A 24 V holding brake has its coil in a ring-shaped groove of a steel magnet body. We need the former on which that coil is wound before it goes in.

From the magnet's pole face and axis: the groove is 59 mm inside, 78 mm outside and 21 mm deep. The coil has 900 turns of 0.335 mm enamelled wire, and its two leads leave through a 5 mm hole in the groove's floor at 36 mm radius. Nothing may stand above the pole face, because the armature closes on it. The coil is potted in the groove afterwards, so the former carries winding tension and little else. It has to insulate the wire from the steel and stand 120 °C. We build 4,000 brakes a year.

Every millimetre of wall costs winding room, so the walls are thin and the former nearly fills the groove. It is 59.2 mm inside at its tight end, 77.6 mm outside and 20.5 mm long, which keeps it 0.5 mm below the pole face.

Flanges of 1.6 mm at the mould's parting plane, thinning to 0.9 mm at the sides, and a barrel 62 mm across leave a room 7.8 mm deep and 17.3 mm wide, 135 mm². The bare wire takes 900 × 0.335² = 101 mm² in square layers; enamel and winding use most of the rest.

PBT with 30% glass, V0 grade, is injection-moulded. The winding room opens to both sides, so two mould halves form it, and the flanges have 1° of draft that way. Slides form the bore, which widens by 0.6° a side. A notch about 5.5 mm wide in the rear flange lets the leads reach their hole.

The model, in CadQuery:

```python
"""Brake bobbin. z starts at the front flange's outer face, 0.5 mm below the magnet's pole face, and runs to the groove's floor, where the rear flange lies.
The winding room opens to both sides along X, for the mould; the rear flange has a notch for the coil's leads."""

from math import radians, tan
import cadquery as cq

DRAFT = 1
CORE_DRAFT = 3
WINDOW_ID, WINDOW_OD, WINDOW_DEPTH = 59, 78, 21  # groove for the coil
BOBBIN_T, BOBBIN_L, BOBBIN_PLAY = 1.6, WINDOW_DEPTH - 0.5, 0.2
BRAKE_LEAD_AT = 36
BRAKE_LEAD_HOLE_D = 5


def widen(depth, draft=DRAFT):
    """What a drafted diameter gains over that depth."""
    return 2 * depth * tan(radians(draft))


BOBBIN_ID, BOBBIN_OD = WINDOW_ID + BOBBIN_PLAY, WINDOW_OD - 2 * BOBBIN_PLAY
BARREL_D = BOBBIN_ID + 2.8
BOBBIN_BORE = [(BOBBIN_ID + widen(BOBBIN_L, 0.6), 0), (BOBBIN_ID, BOBBIN_L)]

reach = BOBBIN_OD / 2 + 1
rise = reach * tan(radians(DRAFT))
winding_room = (
    cq.Workplane("XZ")
    .polyline([
        (0, BOBBIN_T),
        (reach, BOBBIN_T - rise),
        (reach, BOBBIN_L - BOBBIN_T + rise),
        (0, BOBBIN_L - BOBBIN_T),
        (-reach, BOBBIN_L - BOBBIN_T + rise),
        (-reach, BOBBIN_T - rise),
    ])
    .close()
    .extrude(reach, both=True)
)
barrel = cq.Workplane("XY").circle(BARREL_D / 2).extrude(BOBBIN_L)
bore = (
    cq.Workplane("XZ")
    .polyline([(0, 0), *[(d / 2, z) for d, z in BOBBIN_BORE], (0, BOBBIN_L)])
    .close()
    .revolve(360, (0, 0, 0), (0, 1, 0))
)

notch_length = BOBBIN_OD - 2 * BRAKE_LEAD_AT
notch_inner = BRAKE_LEAD_AT - notch_length / 2
notch_outer = BRAKE_LEAD_AT + notch_length / 2
notch_w = BRAKE_LEAD_HOLE_D + 0.5
notch_inner_w = notch_w - widen(notch_length, CORE_DRAFT)
lead_notch = (
    cq.Workplane("XY", origin=(0, 0, BOBBIN_L))
    .polyline([
        (notch_inner, -notch_inner_w / 2),
        (notch_outer, -notch_w / 2),
        (notch_outer, notch_w / 2),
        (notch_inner, notch_inner_w / 2),
    ])
    .close()
    .extrude(-2 * BOBBIN_T)
)

result = (
    cq.Workplane("XY")
    .circle(BOBBIN_OD / 2)
    .extrude(BOBBIN_L)
    .cut(winding_room)
    .union(barrel)
    .cut(bore)
    .cut(lead_notch)
)
```
